In a micro servo that must not whine, this wheel takes the drive from the motor's pinion, which turns at 18,500 rpm with up to 2.3 mN m, and slows it about five times. The pinion has 9 teeth of module 0.2 at 25°, shifted by +0.6, with a 2.36 mm tip circle and its axis 5.4 mm away. The wheel is fixed on the lower end of a second pinion, on a stub 0.8 mm long: 14 teeth of module 0.175 at 25°, shifted by +0.6 and cut down to 2.6 mm across, with a shoulder above and a flat 2.8 mm boss just below; the nest round it is 9.6 mm wide, and everything is greased.

The fastest mesh makes the most noise, and it also has the lightest load: 2.3 / 0.88 = 2.6 N on a tooth. That allows moulded acetal, which runs quietly on metal.

With 46 teeth the ratio is 5.1. A shift of −1.18 suits the 5.4 mm centres and brings the tip circle to 9.25 mm, inside the nest.

The width equals the stub's 0.8 mm. At full torque the root sees 2.6 / (0.8 × 0.2) = 16 MPa, or 60 to 65 with form and notch. This is near acetal's limit, so a long stall has to be cut short electrically.

A round press fit could slip on so small a stub. The bore therefore has the form of the stub's own teeth, 0.04 mm tight across their tips, and torque passes by shape. The shoulder and the boss keep the wheel from wandering off, so it needs no clip.

The part in FreeCAD (millimetres):

```python
"""First wheel. The bore has the form of the pinion's stub, a little tight; the stub's shoulder and the deck's boss keep it on."""

import math

import FreeCAD as App
import Part
from FreeCAD import Vector

# module, teeth, shift, tip_d, form_d, width
FIRST_WHEEL = (0.2, 46, -1.18, 9.25, 8.56, 0.8)
FIRST_PINION = (0.175, 14, 0.6, 2.97, 2.24, 3.3)
PRESSURE_ANGLE = 25
BACKLASH = 0.015
STUB_D = 2.6
STUB_GRIP = 0.04


def polar(radius, angle):
    return Vector(radius * math.cos(angle), radius * math.sin(angle), 0)


def spline(points):
    curve = Part.BSplineCurve()
    curve.interpolate(points)
    return curve.toShape()


def toothed(module, teeth, shift, tip_d, form_d, width):
    """An involute gear with fully rounded roots, with a tooth on +x."""
    alpha, pitch = math.radians(PRESSURE_ANGLE), math.tau / teeth
    pitch_r, form_r, tip_r = module * teeth / 2, form_d / 2, tip_d / 2
    base_r = pitch_r * math.cos(alpha)
    thickness = module * (math.pi / 2 + 2 * shift * math.tan(alpha)) - BACKLASH

    def roll(r):
        return math.acos(min(base_r / r, 1))

    def half_angle(r):
        return thickness / (2 * pitch_r) + math.tan(alpha) - alpha - math.tan(roll(r)) + roll(r)

    # The round of the root touches both flanks at form_r
    half_gap = pitch / 2 - half_angle(form_r)
    root_r = form_r * (math.cos(roll(form_r)) - math.sin(half_gap)) / math.cos(roll(form_r) + half_gap)
    start_r = max(base_r, form_r)
    radii = [form_r, *(start_r + (tip_r - start_r) * (k / 5) ** 1.5 for k in range(1, 6))]
    edges = []
    for middle in (k * pitch for k in range(teeth)):
        rising, falling = ([polar(r, middle + side * half_angle(r)) for r in radii] for side in (-1, 1))
        edges += [
            spline(rising),
            Part.Arc(rising[-1], polar(tip_r, middle), falling[-1]).toShape(),
            spline(falling),
            Part.Arc(falling[0], polar(root_r, middle + pitch / 2), polar(form_r, middle + pitch - half_angle(form_r))).toShape(),
        ]
    return Part.Face(Part.Wire(edges)).extrude(Vector(0, 0, width))


module, teeth, shift, tip_d, form_d, width = FIRST_PINION
bore = toothed(module, teeth, shift, STUB_D - STUB_GRIP, form_d, width)
wheel = toothed(*FIRST_WHEEL).cut(bore)

result = wheel
Part.show(result)
```
